A small table robot swings a hooked arm with a standard servo that stands upright beside its deck. This part carries the servo. One is needed a year, for indoor use.

Datum: the servo's output axis at deck-top height; X to the rear, Y to the right, Z up.
- Deck: 1.5 mm sheet, top at Z 0, left edge at Y 12.4, front edge at X −33.5. M4 holes at (−13.3, 25) and (12.1, 25).
- An M4 stud of a skid comes up through the deck at (−28.5, 17.4) and takes its nut on top of this part.
- Servo: case 40.4 × 20 mm, its middle at X −10.1; M3 ear holes on 49.5 × 10 mm; 26.7 mm of case below the ears. It goes in from above, with its lead at the rear end.
- Keep clear of a cup of 50 mm radius centred at (−87.5, 39.4), of a card guard beyond Y 32, and of the deck's wider part behind X 28.
- Load: 0.54 N·m servo stall about Z.

The servo hangs beside the deck, so the part is a shelf that overlaps the deck and reaches outwards. I cut it from 1.5 mm 5052 aluminium and fold it once; a single bracket justifies no tooling.

The shelf is 63 × 46 mm. Two M4 screws 25.4 mm apart take the stall torque at 540/25.4 = 21 N each, and the skid's stud clamps a third point. The servo window has 0.4 mm of play and a notch at its rear end for the lead.

Outside the window only a narrow strip of sheet is left, about 7 mm to the outer face. An 18 mm flange folded down along that edge stiffens it. The flange has a zigzag row of seven 4.3 mm holes. The front inner corner is cut away, which keeps the shelf 4 mm from the cup.

The part in CadQuery (millimetres):

```python
"""Arm bracket.

The origin is on the floor at the cup's centre; the brief's datum lies at (87.5, -39.4, 55), with the axes the same way.
"""

import math
import cadquery as cq

SHEET = 1.5
GRID = 12.7
M4_CLEAR = 4.3
M3_CLEAR = 3.4
SERVO_L = 40.4
SERVO_W = 20
EAR_PITCH = 49.5
EAR_ACROSS = 10
SERVO_MID = -10.1  # middle of the case, from the output
WINDOW_PLAY, LEAD_NOTCH = 0.4, (8, 4.6)  # the notch lets the servo's lead through its window
EAR_HOLES = [(SERVO_MID + i * EAR_PITCH / 2, j * EAR_ACROSS / 2) for i in (-1, 1) for j in (-1, 1)]
SERVO_LEAD = (SERVO_MID + SERVO_L / 2, 0)
MID_Y = 11
DECK_Z = 55
GRID_X = 61.5
SKID_AT = (59, -22)
ARM_TIP, ARM_TURN, ARM_REACH = (-18.5, -60), 11, 108
BRACKET_X, BRACKET_Y, BRACKET_DROP = (48, 111), (-56.5, -10.5), 18
BRACKET_NOTCH = [(48, -25), (54, -16), (66, -16), (66, BRACKET_Y[1]), (48, BRACKET_Y[1])]  # room for the cup and the guard
BRACKET_HOLES, BRACKET_HOLE_X, BRACKET_HOLE_STEP, BRACKET_HOLE_Z = 7, 54, 8.2, (14, 8.5)


def polar(length, angle, start=(0, 0)):
    return start[0] + length * math.cos(math.radians(angle)), start[1] + length * math.sin(math.radians(angle))


ARM_AXIS = polar(ARM_REACH, ARM_TURN, ARM_TIP)
BRACKET_TOP = DECK_Z + SHEET


def grid(row, column):
    return GRID_X + row * GRID, MID_Y + column * GRID


BRACKET_SCREWS = [grid(row, -2) for row in (1, 3)]


def servo_window():
    """Cut-out of a standard servo, with a notch for its lead and holes under its ears."""
    case = (
        cq.Workplane("XY")
        .pushPoints([(SERVO_MID, 0)])
        .rect(SERVO_L + WINDOW_PLAY, SERVO_W + WINDOW_PLAY)
        .extrude(-SHEET)
        .edges("|Z")
        .fillet(0.8)
    )
    notch = cq.Workplane("XY").pushPoints([SERVO_LEAD]).slot2D(*LEAD_NOTCH).extrude(-SHEET)
    ears = cq.Workplane("XY").pushPoints(EAR_HOLES).circle(M3_CLEAR / 2).extrude(-SHEET)
    return case.union(notch).union(ears)


section = [
    (BRACKET_Y[1], BRACKET_TOP),
    (BRACKET_Y[0], BRACKET_TOP),
    (BRACKET_Y[0], BRACKET_TOP - BRACKET_DROP),
    (BRACKET_Y[0] + SHEET, BRACKET_TOP - BRACKET_DROP),
    (BRACKET_Y[0] + SHEET, DECK_Z),
    (BRACKET_Y[1], DECK_Z),
]
inner_bend = (sum(BRACKET_X) / 2, BRACKET_Y[0] + SHEET, DECK_Z)
window = servo_window()

bracket = (
    cq.Workplane("YZ", origin=(BRACKET_X[0], 0, 0))
    .polyline(section)
    .close()
    .extrude(BRACKET_X[1] - BRACKET_X[0])
    .edges("|X and <Y and >Z")
    .fillet(2 * SHEET)
    .edges(cq.selectors.NearestToPointSelector(inner_bend))
    .fillet(SHEET)
    .edges("|Y and <Z")
    .fillet(2)
)
bracket = (
    bracket.copyWorkplane(cq.Workplane("XY", origin=(0, 0, BRACKET_TOP)))
    .polyline(BRACKET_NOTCH)
    .close()
    .cutBlind(-SHEET)
    .copyWorkplane(cq.Workplane("XY", origin=(0, 0, BRACKET_TOP)))
    .pushPoints([*BRACKET_SCREWS, SKID_AT])
    .circle(M4_CLEAR / 2)
    .cutBlind(-SHEET)
    .cut(window.translate((*ARM_AXIS, BRACKET_TOP)))
    .copyWorkplane(cq.Workplane("XZ", origin=(0, BRACKET_Y[0], 0)))
    .pushPoints([(BRACKET_HOLE_X + k * BRACKET_HOLE_STEP, BRACKET_TOP - BRACKET_HOLE_Z[k % 2]) for k in range(BRACKET_HOLES)])
    .circle(M4_CLEAR / 2)
    .cutBlind(-SHEET)
)

result = bracket
```
